Backbone of a claw crane's trolley, 1.2 kg loaded, 1,200 a year. Datum: hoist cord x 0, y 0; rod centreline z 0.

It stands between 6 mm rods at y −14 and 45. Two gearmotors bolt on behind, faces at y 10: shafts x −14 and 22, z 12; bosses 10 mm; gearboxes 32 wide; M3 screws 9 either side, 9 above and 24 below each shaft.

In front, 4.2 mm posts at x/z 4.75/0, 4.75/9.1, −9/−20, 5/−20, −22/4. M2 screws: travel switches x −25.4 and 33.4, z 32.25 and 41.75; hoist switches −20.75 and −11.25/−46.6, 15.25 and 24.75/−43.2; terminals 4/−36 and −26.

A cord-guide bracket is welded at z −54. Covers, 74 inside, x −33 to 41, screw on at y 18 and 31, z −30. Leads pass at 4/38; the claw's lead is tied near −23/−50.

Motors, pulleys and switches all depend on each other's positions, so I put them on one flat face, where a single laser cut places every hole. The sheet is 2 mm DC01. That gives an M2 thread five turns, so switches and terminals need no nuts. It also holds the pressed-in posts.

The two gearboxes occupy x −30 to 38. Side wings with inner faces at −31 and 39 leave 1 mm at each side and bring the outside to the covers' 74 mm. The wings fold back 30 mm, stiffen the lower half and carry clinch nuts for the covers. They stop at z −6, with a relief, and the flat face continues up to z 48.

Shaft bosses pass through 10.3 mm holes, and motor screws through 3.4 mm ones. A 10 mm hole takes the lead grommet. A 3 mm hole near the lower edge lets a cable tie take the pull of the claw's lead. The frame is zinc plated.

The model, in CadQuery:

```python
"""Trolley frame."""

import math
import cadquery as cq

PLATE_T = 2.0  # end plates and trolley frame
COVER_T = 1.0  # covers and links
CLEAR = {2: 2.4, 3: 3.4, 4: 4.5, 6: 6.6}
CLINCH = {3: (4.2, 6.3, 1.5), 4: (5.4, 7.9, 2)}  # self-clinching nuts: shank, body, height
STANDOFF_D = 4.2
OVERRUN = 8  # a long lever trips after 3 +/- 1 and lies flat at 9.2; bridge and trolley stop within 3.8 more, before the hard stop
LEVER_TRAVEL = 4  # the hoist's short levers trip after 2.8 +/- 0.8
ROD_D = 6
WHEEL_ROOT = 18
AXLE_Z = (WHEEL_ROOT + ROD_D) / 2
MOTOR_HOLES = [(x, y) for x in (-9, 9) for y in (9, -24)]
BOSS_D = 10
SWITCH_L = 20
SHORT_TIP, LONG_TIP = (12, 4.5), (33, 9.5)  # the free ends of its two levers
SWITCH_HOLES = [(x, -7.1) for x in (-4.75, 4.75)]
FRAME_XS, FRAME_YS, FRAME_ZS, FRAME_WING = (-33, 41), (8, 38), (-54, 48), -6
FRAME_BACK = FRAME_YS[0] + PLATE_T
DRIVE_X, SPOOL_X = -14, 22
CORD_D = 1.5
COVER_SCREW_YS, COVER_SCREW_Z = (18, 31), -30
PULLEY_D = 12
PULLEY_ROOT = 8
PULLEY_R = (PULLEY_ROOT + CORD_D) / 2
ARM_PIVOT = (-9, -20)
ARM_SWING = 9
ARM_TAIL = -13
ARM_STOP = 14
ARM_NOSE = 44
ARM_FOOT = 9
GUARD_R = PULLEY_D / 2 + 1  # less than the cord lies between a pulley and its guard
SPRING_POST_Z = 4
BRACKET_H = 14
STRIKER_LIFT = LEVER_TRAVEL
TERMINAL_AT, TERMINAL_PITCH, FRAME_FEED, FRAME_FEED_D = (4, -31), 10, (4, 38), 10
X, Z = cq.Vector(1, 0, 0), cq.Vector(0, 0, 1)

TIE_D = 3


def switch_screws(lever, tip, way, up):
    """Where the screws of a microswitch enter the face it stands on: this lever ends at the tip, rises toward way and is pressed against up."""
    origin = cq.Vector(*tip) - way * lever[0] - up * lever[1]
    return [origin + way * x + up * y for x, y in SWITCH_HOLES]


LEVER_HANG = LONG_TIP[0] + SWITCH_L / 2 + 1
PLATE_Y = FRAME_YS[0]
STRIKER_TOP = FRAME_ZS[0] + BRACKET_H + STRIKER_LIFT
STRIKER_HUB_D, STRIKER_HUB_H = 7, 1
ARM_DROP = (ARM_NOSE - 2) * math.sin(math.radians(ARM_SWING))
TROLLEY_SWITCHES = [
    (LONG_TIP, (FRAME_XS[0] - COVER_T - OVERRUN, PLATE_Y, FRAME_ZS[1] - LEVER_HANG), -Z, -X),  # left limit
    (LONG_TIP, (FRAME_XS[1] + COVER_T + OVERRUN, PLATE_Y, FRAME_ZS[1] - LEVER_HANG), -Z, X),  # right limit
]
HOIST_SWITCHES = [
    (SHORT_TIP, (-STRIKER_HUB_D / 2 - 0.5, PLATE_Y, STRIKER_TOP + STRIKER_HUB_H), X, Z),  # claw up
    (SHORT_TIP, (ARM_PIVOT[0] + ARM_NOSE - 3, PLATE_Y, ARM_PIVOT[1] - ARM_FOOT - ARM_DROP + LEVER_TRAVEL), X, Z),  # cord slack
]
FRAME_POSTS = [(PULLEY_R, 0), ARM_PIVOT, (ARM_PIVOT[0] + ARM_STOP, ARM_PIVOT[1]), (ARM_PIVOT[0] + ARM_TAIL, SPRING_POST_Z), (PULLEY_R, GUARD_R + STANDOFF_D / 2)]
COVER_HOLES = [(y, COVER_SCREW_Z) for y in COVER_SCREW_YS]
TERMINAL_HOLES = [(TERMINAL_AT[0], TERMINAL_AT[1] + s * TERMINAL_PITCH / 2) for s in (-1, 1)]
CLAW_TIE = (-23, FRAME_ZS[0] + PLATE_T + TIE_D / 2)  # a tie through this hole and round the frame's edge holds the claw's lead
SWITCH_SCREWS = [(p.x, p.z) for switch in TROLLEY_SWITCHES + HOIST_SWITCHES for p in switch_screws(*switch)]

(left, right), (front, rear) = FRAME_XS, FRAME_YS
bend_in, bend_out = PLATE_T, 2 * PLATE_T  # bend radii

# back plate with its two wings
wings = (
    cq.Workplane("XY", origin=(0, 0, FRAME_ZS[0]))
    .moveTo(left, rear)
    .lineTo(left, front + bend_out)
    .tangentArcPoint((bend_out, -bend_out))
    .lineTo(right - bend_out, front)
    .tangentArcPoint((bend_out, bend_out))
    .lineTo(right, rear)
    .lineTo(right - PLATE_T, rear)
    .lineTo(right - PLATE_T, front + bend_out)
    .tangentArcPoint((-bend_in, -bend_in))
    .lineTo(left + bend_out, FRAME_BACK)
    .tangentArcPoint((-bend_in, bend_in))
    .lineTo(left + PLATE_T, rear)
    .close()
    .extrude(FRAME_WING - FRAME_ZS[0])
)
neck = cq.Workplane("XY", origin=(left + 2 * PLATE_T, front, FRAME_WING)).box(
    right - left - 4 * PLATE_T, PLATE_T, PLATE_T, centered=False
)
plate = cq.Workplane("XY", origin=(left, front, FRAME_WING + PLATE_T)).box(
    right - left, PLATE_T, FRAME_ZS[1] - FRAME_WING - PLATE_T, centered=False
)
part = wings.union(neck).union(plate)

# holes through the plate
part = (
    part.copyWorkplane(cq.Workplane("XZ", origin=(0, FRAME_BACK, 0)))
    .pushPoints([(x, AXLE_Z) for x in (DRIVE_X, SPOOL_X)])
    .circle((BOSS_D + 0.3) / 2)
    .cutBlind(PLATE_T)
    .pushPoints([(c + x, AXLE_Z + z) for c in (DRIVE_X, SPOOL_X) for x, z in MOTOR_HOLES])
    .circle(CLEAR[3] / 2)
    .cutBlind(PLATE_T)
    .pushPoints(FRAME_POSTS)
    .circle(STANDOFF_D / 2)
    .cutBlind(PLATE_T)
    .pushPoints([FRAME_FEED])
    .circle(FRAME_FEED_D / 2)
    .cutBlind(PLATE_T)
    .pushPoints([CLAW_TIE])
    .circle(TIE_D / 2)
    .cutBlind(PLATE_T)
    .pushPoints(TERMINAL_HOLES + SWITCH_SCREWS)
    .circle(2 / 2)  # tapped M2
    .cutBlind(PLATE_T)
)

# clinch nut holes through both wings
part = (
    part.copyWorkplane(cq.Workplane("YZ", origin=(left, 0, 0)))
    .pushPoints(COVER_HOLES)
    .circle(CLINCH[3][0] / 2)
    .cutBlind(right - left)
)

result = part
```
